In the work holder of a screwdriving robot, four parallel support strips, each 74 mm wide with eight grooves 4 mm wide along its underside, must lie 8 mm above a base plate. Design the crosspiece that carries them near one end; two serve each holder and 240 are needed a year. From the crosspiece's centre, the strips' M3 screws come down at 39 and 117 mm to either side, into threads in the plate. A surrounding frame leaves 312 mm end to end. Across its width the crosspiece has 13 mm to the frame on one side and 33 mm to an opening in the plate on the other. Work and screwdrivers press with up to 310 N in all, indoors and dry.

The 8 mm level and the modest load point to standard flat bar. I take 20 x 8 mm in 6061 and leave its faces as drawn, so the only work is a saw cut and four holes.

At 310 mm long it reaches 1 mm past the outer edges of the strips, which end 154 mm from the centre, and keeps 1 mm from the frame at each end. The 20 mm width leaves 3 mm to the frame and stays wholly on solid plate. The grooves leave 74 - 8 x 4 = 42 mm of a strip's width to bear on it. Even if one strip took the full 310 N on one crosspiece, the pressure would be 310/(42 x 20) = 0.37 MPa, still very little for aluminium.

The holes are 3.4 mm clearance holes, drilled in a jig. The strips' own screws pass through them into the plate and hold the crosspiece too, so it needs no threads or screws of its own. It is the same either way up and either way round. Left bare, it needs no finish indoors.

CAD program (CadQuery, mm):

```python
"""Sleeper."""

import cadquery as cq

STRIP_PITCH = 78
SLEEPER = (310, 20, 8)
CLEARANCE = {3: 3.4, 4: 4.5, 5: 5.5, 6: 6.6, 8: 9}

STRIPS_X = [(k - 1.5) * STRIP_PITCH for k in range(4)]

sleeper = (
    cq.Workplane("XY")
    .box(*SLEEPER, centered=(True, True, False))
    .faces(">Z")
    .workplane(origin=(0, 0, SLEEPER[2]))
    .pushPoints([(x, 0) for x in STRIPS_X])
    .hole(CLEARANCE[3])
)

result = sleeper
```
